- Floor plate of a 340 kg sweeping robot; carries steering, battery and electrics, and keeps brush dust below.
- Datum: centreline x0, nose y0, mm.
- Side walls below: x±325–331.
- Steering housing (0,262): Ø84, six M6 on Ø108 from 30°, pulling up 1.7 kN; a hard stop adds 400 N·m. Servo (−120,262): pilot Ø50, four M5 on Ø70 from 45°, screwed from above.
- Bin mouths: x±(23–273), y905–1322. Filter face 456×316 at (0,1160).
- M6 points: frame (±293,340±22), (±293,1307±22); gear cover (107.9,262±50.3), (−153.8,262±48.3); battery (−344,780±100); filter (±265,1160±80); lugs (±360,270), (±360,585), (±228.8,111.1).
- M6 for boxes: (235/115,515±73), (10/−80,462±34), (10/−80,552±34), (−305/−233/−162,552±33), (−390,505±26), (−225,468±22), (−380,995±26).
- Cable holes: Ø36 at (±230,400), (±270,225), (−385,1160); Ø8 at (385,1160).
- Shell outside: half width 446, nose y1.5 R1100, corners R160, heels R110, tail y1456; sides step in 14 by y925. Wall 3.7, at the tail 4; a 6 mm sponge strip seals it.
- 300 a year.

Nearly everything here is a hole in a flat plate, so the deck is one laser-cut piece of S235 with no bends. It welds straight onto the side walls.

The thickness is 6 mm because the M6 screws thread into the plate itself. That saves a loose nut at every point. The steering housing loads six of them with 1,700 / 6 = 283 N each, and a hard stop adds 400 / (3 × 0.054) = 2.5 kN on the worst; 6 mm of thread holds that. The servo's four holes are 5.5 mm clearance, as its screws pass down into its own flange.

The edge follows the shell 8 mm inside its outer face. Less the 3.7 mm wall, that leaves 4.3 mm, which squeezes the 6 mm sponge. The tail's wall is 4 mm, so the edge stays 8.3 mm inside there and leaves the same 4.3 mm. From about y 700 the sides taper in by 14 mm to follow the shell's step.

Each air opening is 205 × 316 mm, the area where a bin's mouth and the filter overlap. A 46 mm bridge stays between them.

CAD program (build123d, mm):

```python
"""Deck. z runs up from the floor; the plate lies at z 464 to 470."""

import math
from build123d import *

CUT = Mode.SUBTRACT
SIDES = (1, -1)  # left, right
CLEAR = {3: 3.4, 4: 4.5, 5: 5.5, 6: 6.6, 8: 9, 10: 11}  # clearance holes; tapped holes are drawn at the thread's size
WALL = 3.7
HALF, BOW_R, CORNER_R, HEEL_R = 446, 1100, 160, 110
TAIL = 1456
CREASE_DEEP = 14
TAIL_T = 4
PLATE_T = 6
SHEET_T = 3
DECK_Z, DECK_NOSE, DECK_GAP = 470, 1.5, 8  # the deck's edge runs DECK_GAP inside the shell's outer face, and backs it
UNDER = DECK_Z - PLATE_T
TUBE = 30
CABLE_HOLES = [(230, 400), (-230, 400), (270, 225), (-270, 225), (-385, 1160)]
CABLE_HOLE_D = 36
LEAD_HOLE = 8
DECK_LEAD_AT = (385, 1160)
POST_X, POST_Y = 330, (340, 1307)
FOOT_BOLT = (293, 22)
HIGH_RAIL_Z = 830
RAIL_X = POST_X + TUBE
DECK_LUG_Y = (270, 585)
NOSE_LUG_Y = 85
NOSE_LUG_TURN = 13
FRONT_Y = 262
HOUSING_D = 84
HOUSING_BOLT = 54
GEAR_MODULE = 2
GEAR_TEETH = 96
PINION_TEETH = 24
PINION_X = -GEAR_MODULE * (GEAR_TEETH + PINION_TEETH) / 2
SERVO_PILOT = 50
SERVO_BOLT = 35
GEAR_COVER_R = (108, 48)
GEAR_COVER_RIM = 22
INLET_W = 250
BIN_X = 148
FILTER_Y, FILTER, FILTER_LAND = 1160, (500, 360, 78), 22
FILTER_BOLT = (265, 80)
BATTERY, BATTERY_Y = (640, 330, 133), 780  # it slides out to the right
BATTERY_BOLT = (24, 100)
SHELF_Z = HIGH_RAIL_Z + SHEET_T
MODULES = {"Main driver": ((110, 130, 55), 5, [(235, 515, DECK_Z), (115, 515, DECK_Z)]),
           "Small driver": ((80, 52, 32), 4, [(x, y, DECK_Z) for x in (10, -80) for y in (462, 552)]),
           "Contactor": ((68, 50, 70), 4, [(-305, 552, DECK_Z), (-233, 552, DECK_Z)]),
           "Precharge resistor": ((40, 50, 30), 2, [(-162, 552, DECK_Z)]),
           "Fuse holder": ((70, 36, 32), 3, [(-390, 505, DECK_Z)]),
           "Busbar": ((170, 28, 30), 9, [(-225, 468, DECK_Z)]),
           "Charge fuse": ((70, 36, 32), 2, [(-380, 995, DECK_Z)]),
           "Computer": ((214, 150, 62), 13, [(150, 850, SHELF_Z)]),
           "Converter": ((100, 130, 40), 6, [(-220, 670, SHELF_Z)]),
           "Router": ((130, 90, 30), 4, [(-120, 880, SHELF_Z)]),
           "Sounder": ((60, 60, 30), 1, [(-260, 900, SHELF_Z)]),
           "Safety relay": ((180, 60, 75), 18, [(228, 700, SHELF_Z)])}


def sind(a):
    return math.sin(math.radians(a))


def cosd(a):
    return math.cos(math.radians(a))


def around(r, count, start=0, centre=(0, 0)):
    return [(centre[0] + r * cosd(start + k * 360 / count), centre[1] + r * sind(start + k * 360 / count)) for k in range(count)]


def outline(points, r=0, mode=Mode.ADD):
    """A polygon with round corners, into the open sketch."""
    face = Face(Wire.make_polygon(points))
    add(face.fillet_2d(r, face.vertices()) if r else face, mode=mode)


def holes(points, d):
    with Locations(*points):
        Circle(d / 2, mode=CUT)


def plan(nose, front, rear, tail, corner=CORNER_R, heel=HEEL_R, bow=BOW_R):
    """The body seen from above: a bowed nose, round corners, straight sides and a flat tail."""
    turn = math.degrees(math.asin((front - corner) / (bow - corner)))
    a, b = Vector(front - corner, nose + bow - (bow - corner) * cosd(turn)), Vector(rear - heel, tail - heel)
    side = 90 + math.degrees(math.atan2(a.X - b.X, b.Y - a.Y) + math.asin((corner - heel) / (b - a).length))
    on = lambda centre, r, angle: centre + Vector(r * sind(angle), -r * cosd(angle))
    left = [on(a, corner, t) for t in (turn, (turn + side) / 2, side)] + [on(b, heel, t) for t in (side, side / 2 + 90, 180)]
    right = [Vector(-p.X, p.Y) for p in left[::-1]]
    arc, line = Edge.make_three_point_arc, Edge.make_line
    return Face(Wire([arc(right[5], (0, nose), left[0]), arc(*left[:3]), line(*left[2:4]), arc(*left[3:]), line(left[5], right[0]), arc(*right[:3]),
                      line(*right[2:4]), arc(*right[3:])]))


def inside(row, wall, nose=1.0, side=1.0, tail=1.0):
    """The plan of a row (height, nose, half width in front and behind, tail, corner, heel), moved in by wall; the factors are for leaning faces, and stay 1 here."""
    h, y0, front, rear, y1, corner, heel = row
    return Pos(0, 0, h) * plan(y0 + wall * nose, front - wall * side, rear - wall * side, y1 - wall * tail, corner - wall, heel - wall, BOW_R - wall)


def module_bolts(name):
    size, _, places = MODULES[name]
    return [(x, y + s * (size[1] / 2 + 8), z) for x, y, z in places for s in SIDES]


NOSE_LUGS = [Pos(0, BOW_R + 2, DECK_Z) * Rot(0, 0, s * NOSE_LUG_TURN) * Pos(0, NOSE_LUG_Y - BOW_R - 2, 0) * Rot(0, 0, -90) for s in SIDES]
FOOT_BOLTS = [(s * FOOT_BOLT[0], y + k * FOOT_BOLT[1]) for y in POST_Y for s in SIDES for k in SIDES]
HOUSING_BOLTS = around(HOUSING_BOLT, 6, 30, (0, FRONT_Y))
SERVO_BOLTS = around(SERVO_BOLT, 4, 45, (PINION_X, FRONT_Y))
BATTERY_BOLTS = [(-BATTERY[0] / 2 - BATTERY_BOLT[0], s * BATTERY_BOLT[1]) for s in SIDES]
GEAR_COVER_BOLTS = [p for x, r, start in zip((0, PINION_X), GEAR_COVER_R, (25, 125)) for s in SIDES for p in around(r + GEAR_COVER_RIM / 2, 1, s * start, (x, 0))]
FILTER_BOLTS = [(s * FILTER_BOLT[0], k * FILTER_BOLT[1]) for s in SIDES for k in SIDES]


def deck_outline(grow):
    """The shell's plan, with a waist where the crease comes in."""
    edge, waist = HALF - DECK_GAP + grow, HALF - DECK_GAP - CREASE_DEEP + grow
    with BuildSketch() as shape:
        add(inside((0, DECK_NOSE, HALF, HALF, TAIL - TAIL_T + WALL, CORNER_R, HEEL_R), DECK_GAP - grow))
        for s in SIDES:
            outline([(s * x, y) for x, y in ((edge + 2, 670), (waist, 925), (waist, TAIL), (edge + 8, TAIL), (edge + 8, 670))][::s], mode=CUT)
    return shape.sketch


shape = deck_outline(0)
with BuildPart() as deck:
    with BuildSketch(Plane.XY.offset(UNDER)):
        add(shape)
        x0, x1 = BIN_X - INLET_W / 2, FILTER[0] / 2 - FILTER_LAND
        with Locations(*[(s * (x0 + x1) / 2, FILTER_Y) for s in SIDES]):
            RectangleRounded(x1 - x0, FILTER[1] - 2 * FILTER_LAND, 15, mode=CUT)  # from each bin to the filter
        holes([(0, FRONT_Y)], HOUSING_D + 0.3)
        holes([(PINION_X, FRONT_Y)], SERVO_PILOT + 0.3)
        holes(CABLE_HOLES, CABLE_HOLE_D)
        holes([DECK_LEAD_AT], LEAD_HOLE)
        holes(SERVO_BOLTS, CLEAR[5])
        holes(HOUSING_BOLTS + FOOT_BOLTS, 6)
        holes([(x, y + at) for bolts, at in ((GEAR_COVER_BOLTS, FRONT_Y), (BATTERY_BOLTS, BATTERY_Y), (FILTER_BOLTS, FILTER_Y)) for x, y in bolts], 6)
        holes([(s * RAIL_X, y) for s in SIDES for y in DECK_LUG_Y] + [(p.position.X, p.position.Y) for p in NOSE_LUGS], 6)
        holes([p[:2] for name in MODULES for p in module_bolts(name) if p[2] == DECK_Z], 6)
    extrude(amount=PLATE_T)

result = deck.part
```
